Through a window in its front panel, a circuit breaker shows whether the closing spring is charged. A flag on a turning shaft behind the window carries the two signs.

- Window: 34 mm wide, 22.5 mm high, level with the shaft. The panel's inner face is 80.5 mm in front of the shaft's axis.
- The flag reaches forward through an opening 52 mm wide and 48 mm high in a steel cover, 68 to 69.5 mm from the axis.
- The shaft turns 25 degrees between the states, and up to 2.4 degrees beyond charged for a moment as the spring is released. Show an arrow up for charged, down for discharged.
- Shaft: 9.95 mm in diameter, with an M4 cross thread 18 mm left of the window's middle.
- A feeler on the same shaft begins 4 mm right of the window's middle.
- It must be light, as a small spring returns it.
- Indoors, 10,000 movements, 1,500 a year.

The signs should pass close behind the window, so the flag is a curved shell of 71 mm radius that reaches through the cover's opening. It is 46 mm wide, which hides the inside at both edges of the window and leaves 3 mm on each side in the opening.

The window takes up about 18 degrees of the curve and the swing another 25. The shell spans 55 degrees, so it fills the window in both states. Only in the moment of release, at the full 2.4 degrees, does its upper edge sink up to 1 mm below the window's.

To keep it light, a single 2.5 mm web joins shell and hub. The hub lies mostly to the left, where the cross screw is, and stops 4 mm short of the feeler. A flat pad seats the screw's head.

ABS is moulded for this shape. The arrows stand 25 degrees apart and are sunk up to 0.9 mm. Their walls all follow one direction midway between them, so a single slide forms both. A core pin leaves a hole through the hub, tapering from 9.5 to 9 mm, as a solid hub of 17 mm would sink and cool slowly. The 10 mm bore and the screw hole are drilled afterwards in a jig.

The model, in FreeCAD:

```python
"""Spring flag. The shaft's axis is z, which runs to the right; the window's middle is at z = 109, toward -x, and y is up."""

import math
import FreeCAD as App
import Part
from FreeCAD import Vector


def about(middle, size):
    return (middle - size / 2, middle + size / 2)


def polar(radius, angle, z=0):
    a = math.radians(angle)
    return Vector(radius * math.cos(a), radius * math.sin(a), z)


DRAFT = 0.6  # of the hub and the screw's pad, in degrees
FLAG_X = (0, 109)
FLAG_SHAFT_D = 10
FLAG_R = 71
FLAG_SWING = 25
FLAG_W = 46
FLAG_T = 2.5
FLAG_HUB_D = 17
SPRING_WEB = 105
SPRING_FLAG_X = about(FLAG_X[1], FLAG_W)
FLAG_SCREW_X = 91
SPRING_DRAW = 183 + FLAG_SWING / 2
Z = Vector(0, 0, 1)


def inset(start, end, draft):
    """How far a drafted side moves in between two heights."""
    return abs(end - start) * math.tan(math.radians(draft))


def oblong(u, v, z, inset=0):
    u, v = (u[0] + inset, u[1] - inset), (v[0] + inset, v[1] - inset)
    corners = [Vector(u[0], v[0], z), Vector(u[1], v[0], z), Vector(u[1], v[1], z), Vector(u[0], v[1], z)]
    return Part.makePolygon(corners + corners[:1])


def sector(inner, outer, start, end, z, inset=0):
    """The outline of a piece of a ring, with all its sides moved in by the inset."""
    inner, outer = inner + inset, outer - inset
    middle = (start + end) / 2
    turn_in = math.degrees(math.asin(inset / inner))
    turn_out = math.degrees(math.asin(inset / outer))
    a, b = polar(outer, start + turn_out, z), polar(outer, end - turn_out, z)
    c, d = polar(inner, end - turn_in, z), polar(inner, start + turn_in, z)
    return Part.Wire([
        Part.Arc(a, polar(outer, middle, z), b).toShape(),
        Part.LineSegment(b, c).toShape(),
        Part.Arc(c, polar(inner, middle, z), d).toShape(),
        Part.LineSegment(d, a).toShape(),
    ])


def boss(d, start, end, draft):
    way = Z if end > start else -Z
    return Part.makeCone(d / 2, d / 2 - inset(start, end, draft), abs(end - start), Vector(0, 0, start), way)


def flag_mark(corners, angle, x, draw):
    """A sign that the flag is read by, sunk into its face."""
    origin = polar(FLAG_R - 0.9, angle, x)
    across = polar(1, angle).cross(Z)
    points = [origin + Z * u + across * v for u, v in corners]
    return Part.Face(Part.makePolygon(points + points[:1])).extrude(polar(2, draw))


def spring_flag_blank():
    left, web = SPRING_FLAG_X[0], SPRING_WEB
    middle = sum(SPRING_FLAG_X) / 2
    arrow = [(-4.5, -7), (4.5, -7), (4.5, 0), (7.5, 0), (0, 7), (-7.5, 0), (-4.5, 0)]
    solids = []
    for face in SPRING_FLAG_X:
        ring = (FLAG_R - FLAG_T, FLAG_R, 169, 224)
        solids.append(Part.makeLoft([sector(*ring, web), sector(*ring, face, inset(web, face, 0.8))], True, True))
    solids.append(Part.Face(sector(7, FLAG_R - 1, 176, 216, web)).extrude(Z * FLAG_T))
    for end in (left, web + 4):
        solids.append(boss(FLAG_HUB_D, web, end, DRAFT))
    seat = ((-3.5, 3.5), (0, 9.08))
    solids.append(Part.makeLoft([oblong(*seat, web), oblong(*seat, left, inset(web, left, DRAFT))], True, True))  # seat of the screw's head
    flag = solids[0].multiFuse(solids[1:]).removeSplitter()
    flag = flag.cut(flag_mark(arrow, 183, middle, SPRING_DRAW))
    return flag.cut(flag_mark([(-u, -v) for u, v in arrow], 183 + FLAG_SWING, middle, SPRING_DRAW))


flag = spring_flag_blank()
flag = flag.cut(Part.makeCylinder(FLAG_SHAFT_D / 2, FLAG_W, Vector(0, 0, SPRING_FLAG_X[0])))
flag = flag.cut(Part.makeCylinder(4.2 / 2, 10, Vector(0, 0, FLAG_SCREW_X), Vector(0, 1, 0)))

result = flag.removeSplitter()
Part.show(result)
```
